On the sled of a dredge, two upright sockets hold tall guide masts. They are already ribbed fore and aft; now I need the rib that takes sideways load, one per socket, 40 a year. Datum is where the socket's inboard side meets the deck plate. The socket is a 60 mm tube, 190 mm high, and a sliding bush comes down onto its top. Inboard, the pump's casing begins 167 mm away. Wind and water push the float sideways, which reaches each socket as 1.43 kN m. Permanently under water, in sand.

Sized as if it took the whole sideways moment by itself, a rib 115 mm high and 8 mm thick sees 1.43 kN m / (8 x 115² / 6) = 81 MPa at the socket. In S355 that is ample, and the tube itself helps.

It runs 160 mm inboard, nearly all the room there is, and stops 7 mm before the pump. The longer the foot, the smaller the pull at its end on the deck plate. At 115 mm it also stays 75 mm below the socket's top, out of the bush's way.

The shape is a plain rectangle with one 20 mm corner at the top, where a hand or hose could catch. It is laser cut, welded to socket and deck, and galvanised and painted with the sled.

The part in OpenSCAD (millimetres):

```openscad
// Inner gusset, drawn lying flat: x runs inboard from the socket, y up from the deck plate, and z through the thickness from one face.

$fn = 96;

GUSSET_T = 8;
GUSSET_HEIGHT = 115;
GUSSET_LENGTH = 160;
CORNER_R = 20;

module gusset() {
    linear_extrude(GUSSET_T)
        hull() {
            square([GUSSET_LENGTH, GUSSET_HEIGHT - CORNER_R]);
            square([GUSSET_LENGTH - CORNER_R, GUSSET_HEIGHT]);
            translate([GUSSET_LENGTH - CORNER_R, GUSSET_HEIGHT - CORNER_R])
                circle(CORNER_R);
        }
}

gusset();
```
